A bare hand up to 95 mm wide lifts and tips a hot kettle by this piece, with 150 N upward as the worst lift. It fills the 110 mm between two upright steel straps, 14 mm wide with rounded ends, and a 5 mm steel rod along its axis clamps the straps to its end faces with up to 230 N, so that it also braces the frame. Measured from that axis, the kettle's knob ends 46.5 mm below and 30 mm must stay free for fingers. The straps lead up from iron at 100 °C; the yearly need is 20,000.

Beech keeps the heat of the straps from the hand and is stiff enough to act as a strut. The grain runs along the axis, because wood hardly changes length that way and the clamp stays tight.

The piece is a plain cylinder, 21 mm across, which leaves 36 mm above the knob. If the wood alone took 150 N at mid-length, the bending stress would be 150 x 110 / 4 / 905 mm³ = 4.6 MPa, low for beech.

The end edges are rounded to 3 mm for the hand. That leaves flats 15 mm across, just wider than the straps, to bear on.

The 5.3 mm bore gives the rod 0.3 mm of play. It is drilled from both ends, since 110 mm is a long way for a drill this thin. Turning from dowel and varnishing complete it.

The model, in CadQuery:

```python
"""Grip."""

import cadquery as cq

GRIP_D, GRIP_L, GRIP_EDGE = 21, 110, 3
GRIP_BORE = 5.3

result = (
    cq.Workplane("XY")
    .circle(GRIP_D / 2)
    .extrude(GRIP_L / 2, both=True)
    .edges("%CIRCLE")
    .fillet(GRIP_EDGE)
    .faces(">Z")
    .workplane(origin=(0, 0, 0))
    .hole(GRIP_BORE)
)
```
